This pin hangs a demolition cutter's cylinder in its frame and takes the full 622 kN thrust while the cylinder swings 4°. From the middle outward it meets the rod's 80 mm eye, 92 mm wide, in which an M12 set screw square to the thrust must keep it from turning; then 80 mm bushes from 46.5 to 84.5 mm on both sides; then the ears of a guard from 85.5 to 98.2 mm, bored 65.3 mm in front and 80.3 mm behind. Screwed caps close both ends with a 3 mm pilot and four M8 screws on a 44 mm circle, and grease enters through M10 x 1 nipples that sit in the caps' open centres. It goes in from behind, and 200 a year are needed.

Half the thrust, 311 kN, acts 42.5 mm from the middle of the half-eye: 13.2 kN m. In an 80 mm pin this gives 263 MPa, about 0.4 of the yield of tempered 42CrMo4. The pin is turned, hardened against wear in the bushes, and ground to 79.9 mm.

The front ear is bored smaller, so the pin ends there in a 64.9 mm stub. Its shoulder stops 1 mm short of the ear, and the stub carries only the guard, never the thrust. The pin is 190.4 mm long and leaves room for the caps' pilots.

A 12.5 mm pocket, 8 mm deep, takes the set screw in the middle. The 5 mm grease outlets, 65.5 mm to each side, open under the bushes. Pocket and outlets lie in one line at right angles to the thrust, where bending stress is near zero. Each end has its own grease drilling, so one blocked nipple starves only one bush.

The model, in CadQuery:

```python
"""Upper pin."""

import math
import cadquery as cq

# threads: diameter, pitch, tapping drill
M8 = (8, 1.25, 6.8)
M10_FINE = (10, 1, 9)
LEAD_IN = 1
RUN = 0.1
PLATE_13 = 12.7


def polar(radius, angle, centre=(0, 0)):
    return centre[0] + radius * math.cos(math.radians(angle)), centre[1] + radius * math.sin(math.radians(angle))


def circle_of(diameter, count, start=0, centre=(0, 0)):
    return [polar(diameter / 2, start + 360 * k / count, centre) for k in range(count)]


PIN_D = 80
FRAME_GAP = 46.5
EYE_BUSH_L = 38
EAR_SEAT_Z = 38.5
NIPPLE_THREAD = 8
GREASE_HOLE = 5
GREASE_PAST = 4
GUARD_EAR_Y = FRAME_GAP + EAR_SEAT_Z + 0.5
CAP_PILOT = 3
CAP_SCREWS = circle_of(44, 4, 45)
STUB_D = 65
UPPER_CAP_Y = GUARD_EAR_Y + PLATE_13
CAP_THREAD = 18
UPPER_GREASE = FRAME_GAP + EYE_BUSH_L / 2
PIN_LOCK_D = 12.5
PIN_LOCK_DEPTH = 8


def stepped_pin(half, shoulder):
    stub_r, pin_r = (STUB_D - RUN) / 2, (PIN_D - RUN) / 2
    return (
        cq.Workplane("XZ")
        .polyline([
            (0, half),
            (stub_r - LEAD_IN, half),
            (stub_r, half - LEAD_IN),
            (stub_r, shoulder + LEAD_IN),
            (stub_r + LEAD_IN, shoulder),
            (pin_r - LEAD_IN, shoulder),
            (pin_r, shoulder - LEAD_IN),
            (pin_r, -half + LEAD_IN),
            (pin_r - LEAD_IN, -half),
            (0, -half),
        ])
        .close()
        .revolve(360, (0, 0), (0, 1))
    )


SHOULDER_ROOM = 1  # between the pin's shoulder and the guard's front ear


def drilling(*steps):
    """What a stepped hole takes out: steps of (diameter, depth) down from z = 0, ending in a drill's point."""
    profile, top = [(0, 0)], 0
    for diameter, depth in steps:
        profile, top = profile + [(diameter / 2, -top), (diameter / 2, -depth)], depth
    profile.append((0, -top - 0.3 * steps[-1][0]))
    return cq.Workplane("XZ").polyline(profile).close().revolve(360, (0, 0), (0, 1))


def tapping(thread, depth):
    d, pitch, drill = thread
    return drilling((d, depth), (drill, depth + 3 * pitch))


def grease_way(end, outlet):
    """The nipple's thread and the drilling from a pin's end to below its outlet."""
    d, _, drill = M10_FINE
    return drilling((d, NIPPLE_THREAD), (drill, end - outlet + GREASE_PAST))


end = UPPER_CAP_Y - CAP_PILOT
pin = stepped_pin(end, GUARD_EAR_Y - SHOULDER_ROOM)

end_holes = [grease_way(end, UPPER_GREASE).translate((0, 0, end))]
end_holes += [tapping(M8, CAP_THREAD).translate((x, y, end)) for x, y in CAP_SCREWS]
for hole in end_holes:
    pin = pin.cut(hole).cut(hole.rotate((0, 0, 0), (1, 0, 0), 180))

outlet = drilling((GREASE_HOLE, PIN_D / 2)).rotate((0, 0, 0), (0, 1, 0), 90)
for z in (UPPER_GREASE, -UPPER_GREASE):
    pin = pin.cut(outlet.translate((PIN_D / 2, 0, z)))

lock = cq.Workplane("YZ", origin=(PIN_D / 2, 0, 0)).circle(PIN_LOCK_D / 2).extrude(-PIN_LOCK_DEPTH)
result = pin.cut(lock)
```
